Design the moving top of a six-legged motion platform for instrument tests in a dry hall; 30 a year.

- The top is 1,000 x 1,000 mm and plain; the user drills his own fixture holes.
- It carries 150 kg and accelerates at up to 0.5 g, so its own mass counts against the drives. Aim for less than 80 kg.
- Three joint seats, each 190 x 200 mm, lie flat against the underside. Their centres are 360 mm from the middle, at 60°, 180° and 300° from the y axis.
- From each seat's centre, with y radial, M10 screws come up at (±80, ±40) and reach 15 mm into the table. Dowels of 8 mm diameter at (±80, 0) reach 17 mm into it.
- Nothing may break through the top.

The mass limit settles the material. In steel, 25 mm of plate would weigh 196 kg; in aluminium 6061 it weighs 68 kg.

The thickness follows from the holes. The M10 threads are 17.5 mm deep and their drilled holes 20 mm, so a 20 mm plate would be pierced. At 25 mm, 5 mm of metal stays above them as drawn; the drill's point, which the model leaves out here, takes another 2.6 mm, so 2.4 mm stays at the middle of each hole. The user must keep his own holes away from these places.

Bending is mild. The load at 1.5 g is 2.2 kN. Taken at the middle of a beam 720 mm long and 1,000 mm wide, it gives 2,200 × 720 / 4 / 104,000 = 3.8 MPa.

Flat-milled plate is bought and trimmed to size, with 3 mm corner radii and 1 mm chamfers. All twelve threads and six dowel holes are made from below in one jig, which keeps the three seats true to each other.

The dowel holes are drilled at 7.8 mm, 19.5 mm deep, then reamed to 8 H7 for 17 mm. A drill alone cuts up to about 0.1 mm too wide, so in plain 8 mm drilled holes the dowels would sit loose and not place the seats. The drill's point, also left out of the model, takes another 2.3 mm, so 3.2 mm of metal stays above these holes.

The model, in CadQuery:

```python
"""Table."""

import math

import cadquery as cq

TAP_DRILL = {3: 2.5, 5: 4.2, 6: 5, 8: 6.8, 10: 8.5, 12: 10.2}
DOWEL_D = 8
DOWEL_HOLE = 17
DRILL_PAST = 2.5  # a blind hole is drilled this much deeper than it is tapped or reamed
UPPER_SEAT = (190, 103)
SEAT_SCREW_EDGE, SEAT_SCREW_Y, SEAT_THREAD = 15, 40, 17.5
TABLE, TABLE_T, TABLE_EDGE, TABLE_CORNER, UPPER_R = 1000, 25, 1, 3, 360


def grid_of(x, y):
    return [(-x, -y), (x, -y), (x, y), (-x, y)]


UPPER_SEAT_ANGLES = (60, 180, 300)


def seat_screws(seat):
    return grid_of(seat[0] / 2 - SEAT_SCREW_EDGE, SEAT_SCREW_Y)


def seat_dowels(seat):
    return [(side * (seat[0] / 2 - SEAT_SCREW_EDGE), 0) for side in (-1, 1)]


def under_table(holes):
    """The holes of the three upper seats, as they lie in the table."""
    points = []
    for angle in UPPER_SEAT_ANGLES:
        c, s = math.cos(math.radians(angle)), math.sin(math.radians(angle))
        points += [(x * c - (UPPER_R + y) * s, x * s + (UPPER_R + y) * c) for x, y in holes]
    return points


def sink(body, holes, d, depth):
    """Flat-bottomed holes up into the body from its underside."""
    return body.cut(cq.Workplane("XY").pushPoints(holes).circle(d / 2).extrude(depth))


def reamed(body, holes, d, depth):
    body = sink(body, holes, d, depth)
    return sink(body, holes, d - 0.2, depth + DRILL_PAST)


def tapped(body, holes, m, depth):
    body = sink(body, holes, m, depth)
    return sink(body, holes, TAP_DRILL[m], depth + DRILL_PAST)


table = (
    cq.Workplane("XY")
    .box(TABLE, TABLE, TABLE_T, centered=(True, True, False))
    .edges("|Z")
    .fillet(TABLE_CORNER)
    .faces("|Z")
    .edges()
    .chamfer(TABLE_EDGE)
)
table = tapped(table, under_table(seat_screws(UPPER_SEAT)), 10, SEAT_THREAD)
table = reamed(table, under_table(seat_dowels(UPPER_SEAT)), DOWEL_D, DOWEL_HOLE)  # 8 H7

result = table
```
